- Job: shut a ball bearing's outer ring in its seat in a motor's front cap, and take 200 N of inward push on the shaft.
- Datum: the bearing's rear face, which is level with the cap's face round it.
- Bearing: 47 mm outside; its outer ring is solid from 38.4 mm outward.
- A 28 mm shaft collar turns inside.
- The cap offers four 3.4 mm screw holes on R31 at 30°, 150°, 210° and 330°. M3 screws come through from the far side and end 3 mm behind the datum. Nobody can reach behind this part when they are tightened.
- Between the holes, lands of the cap stand inward as far as R28.3.
- The stator's iron begins 3.5 mm behind the datum. The coils' insulators stand out from it to beyond the datum, and come within 3.5 mm of each screw's axis.
- Dry, up to 95 °C. 6,000 a year.

With no access from behind, the part must be its own nut, so it is steel thick enough to tap. At 3 mm it gives six turns of M3 and stays 0.5 mm clear of the stator. The screws end flush with its rear face.

The blank's bore and outline are cut in one stroke from DC01. Its four screw holes, 2.5 mm before tapping, are too small and too near the edge to pierce in 3 mm sheet, so they are drilled and tapped in a jig. Then it is zinc plated.

Its 41 mm bore leaves a 3 mm wide ring on the bearing's outer ring and stands well clear of the collar. The body is 53 mm across, which passes inside the cap's lands; only four ears, 6 mm wide, reach out between them to the screws. Their round ends stay 0.5 mm clear of the coils' insulators.

A push of 200 N puts 50 N on each ear. It acts 9 mm from the screw, at the middle of the ring that lies on the bearing. If the clamped ear takes all the bending, the 3 x 3 mm of steel left beside its tapped hole sees about 100 MPa. DC01 yields at 140 MPa or more, so it holds.

The model, in build123d:

```python
"""Bearing retainer. Shuts the front bearing's outer ring in its seat and takes a push on the shaft. Its ears are tapped for screws from the cap's far side. Its own rear face lies on z = 0, so the datum, the bearing's rear face, is at z = 3"""

from math import cos, radians, sin
from build123d import *

RETAINER_T, RETAINER_IN_D, RETAINER_OUT_D, RETAINER_R, RETAINER_ANGLES, RETAINER_EAR = 3, 41, 53, 31, (30, 150, 210, 330), 3
M3 = 3


def polar(r, angle):
    return r * cos(radians(angle)), r * sin(radians(angle))


RETAINER_SCREWS = [polar(RETAINER_R, a) for a in RETAINER_ANGLES]


def retainer_outline():
    with BuildSketch() as outline:
        Circle(RETAINER_OUT_D / 2)
        for a in RETAINER_ANGLES:
            with Locations(polar(RETAINER_R / 2, a)):
                SlotCenterToCenter(RETAINER_R, 2 * RETAINER_EAR, rotation=a)
        fillet(outline.vertices().filter_by(lambda v: abs(Vector(v).length - RETAINER_OUT_D / 2) < 0.01 and abs(v.Y) > 0.01), 1.5)
    return outline.sketch


with BuildPart() as retainer:
    with BuildSketch():
        add(retainer_outline())
        Circle(RETAINER_IN_D / 2, mode=Mode.SUBTRACT)
        with Locations(*RETAINER_SCREWS):
            Circle(M3 / 2, mode=Mode.SUBTRACT)
    extrude(amount=RETAINER_T)

result = retainer.part
```
